Two 7009 angular-contact bearings (45 × 75 × 16 mm) share thrust in tandem at 30,000 rpm. They stand 22 mm apart and are lubricated from the space between them. Design the fixed ring that separates their outer rings. Datum: its front face.

- Housing bore: 75.005 to 75.012 mm.
- Only the outer rings may be touched, outside 67 mm diameter. The cages need 1 mm of free room at each end.
- A rotating spacer, 54 mm across and 22 mm long, runs inside.
- Oil-air at 2 bar arrives through a 3 mm hole in the housing, 11 mm from the datum.
- It must enter each bearing between cage and inner ring, on a 57.6 mm circle.
- The two spacers must match in width, or one bearing takes more than its share of the thrust.
- 600 a year.

The ring is of 100Cr6, parted from tube, drilled and hardened. Its end faces are ground together with those of the inner spacer, so both get the same width and the bearings share their load.

The outside is 74.99 mm, a sliding fit in the housing. At each end only the zone outside 67 mm touches a bearing; inside it the face is set back 1 mm for the cage. The middle bore is 54.6 mm, 0.3 mm clear of the rotating spacer all round.

A 2.5 mm radial hole at mid-length takes the oil-air in. It meets two 1.5 mm nozzles, one drilled from each end on the 57.6 mm circle, so each bearing has its own jet. The nozzles leave 0.75 mm of metal to the bore. The ring has no key: the feed hole has to be lined up with the housing's when the bearings are clamped.

The part in OpenSCAD (millimetres):

```openscad
// Front outer spacer. A nozzle in each face blows oil-air in between a bearing's cage and inner ring.

$fn = 96;

EDGE = 0.3;
SEAT = 0.01;
SEAL_GAP = 0.6;
FRONT_OUTSIDE = 75;
FRONT_LAND = 55;
FRONT_SPACER_L = 22;
FRONT_LIP_D = 67;
NOZZLE_D = 1.5;
NOZZLE_CIRCLE = 57.6;
CAGE_ROOM = 1;
OIL_FEED_D = 2.5;

eps = 0.01;

// Revolved section, with its square outer edges chamfered.
module turned() {
    outside = (FRONT_OUTSIDE - SEAT) / 2;
    lip = FRONT_LIP_D / 2;
    bore = (FRONT_LAND - 1 + SEAL_GAP) / 2;
    low = CAGE_ROOM;
    high = FRONT_SPACER_L - CAGE_ROOM;

    rotate_extrude($fn = 360)
        polygon([
            [outside - EDGE, 0],
            [outside, EDGE],
            [outside, FRONT_SPACER_L - EDGE],
            [outside - EDGE, FRONT_SPACER_L],
            [lip + EDGE, FRONT_SPACER_L],
            [lip, FRONT_SPACER_L - EDGE],
            [lip, high],
            [bore + EDGE, high],
            [bore, high - EDGE],
            [bore, low + EDGE],
            [bore + EDGE, low],
            [lip, low],
            [lip, EDGE],
            [lip + EDGE, 0]
        ]);
}

// The nozzles of both faces meet at the oil feed.
module nozzles() {
    translate([NOZZLE_CIRCLE / 2, 0, CAGE_ROOM - eps])
        cylinder(d = NOZZLE_D, h = FRONT_SPACER_L - 2 * CAGE_ROOM + 2 * eps);
}

module oil_feed() {
    translate([NOZZLE_CIRCLE / 2, 0, FRONT_SPACER_L / 2])
        rotate([0, 90, 0])
            cylinder(d = OIL_FEED_D, h = (FRONT_OUTSIDE - NOZZLE_CIRCLE) / 2 + eps);
}

difference() {
    turned();
    nozzles();
    oil_feed();
}
```
